- 400 a year, for an electric actuator with a stroke of 320 mm at 40 mm/s.
- The part couples the ball nut to the push rod and carries the magnet that trips the end switches.
- Datum: the ball nut's front face, distances along the axis in mm.
- Ball nut: body 25.5 diameter, with a nose M20 x 1, 8 long.
- Rod: 18 diameter, threaded M18 x 1 on its end, on the same axis.
- Around it: a stationary tube of stainless steel 304, non-magnetic, with a 32 bore, which it may touch.
- Magnet: 6 diameter, 3 thick, facing outward at 15. The switches sit outside the tube.
- Force: 4 kN at peak, push and pull.

Since the piece may rub on a steel tube, I make it of phosphor bronze, which runs on steel without seizing. Bronze is also non-magnetic, so it doesn't draw the magnet's field away from the switches.

It is a plain ring, 31.6 mm outside and 20 long, which leaves 0.2 mm all round in the tube. One end is threaded M20 x 1 for the nut's nose, 8 deep, then comes a 2 mm relief, then 10 mm of M18 x 1 for the rod. The rod screws through until it bears on the nose, so both threads are drawn tight against each other and have no play when the force reverses.

Outside and threads are turned in one chucking to keep nut and rod in line. The magnet's pocket, 6.1 wide and 3.6 deep, lies over the smaller thread, where 3.2 mm of wall is left beneath it.

CAD program (CadQuery, mm):

```python
"""Piston."""

import cadquery as cq

EDGE, MOUTH = 0.5, 0.3  # chamfers on turned edges and seats, and in turned bores
TUBE_BORE = 32
THREAD_L = 10
RELIEF = 2
NOSE_THREAD = 20
MAGNET_Z = 15
MAGNET_POCKET = (6.1, 3.6)
ROD_D = 18
PISTON_D = TUBE_BORE - 0.4
PISTON_L = 2 * THREAD_L

thread_r = NOSE_THREAD / 2
relief_r = (NOSE_THREAD + 0.3) / 2
rod_r = ROD_D / 2

# nose thread, its relief and the rod seat, turned in one bore
bore = (
    cq.Workplane("XZ")
    .polyline([
        (0, 0),
        (thread_r + MOUTH, 0),
        (thread_r, MOUTH),
        (thread_r, THREAD_L - RELIEF),
        (relief_r, THREAD_L - RELIEF),
        (relief_r, THREAD_L),
        (rod_r + MOUTH, THREAD_L),
        (rod_r, THREAD_L + MOUTH),
        (rod_r, PISTON_L - MOUTH),
        (rod_r + MOUTH, PISTON_L),
        (0, PISTON_L),
    ])
    .close()
    .revolve(360, (0, 0), (0, 1))
)

pocket_d, pocket_depth = MAGNET_POCKET
magnet_pocket = (
    cq.Workplane("XZ", origin=(0, PISTON_D / 2, MAGNET_Z))
    .circle(pocket_d / 2)
    .extrude(pocket_depth)
)

piston = (
    cq.Workplane("XY")
    .circle(PISTON_D / 2)
    .extrude(PISTON_L)
    .faces("|Z")
    .edges()
    .chamfer(EDGE)
    .cut(bore)
    .cut(magnet_pocket)
)

result = piston
```
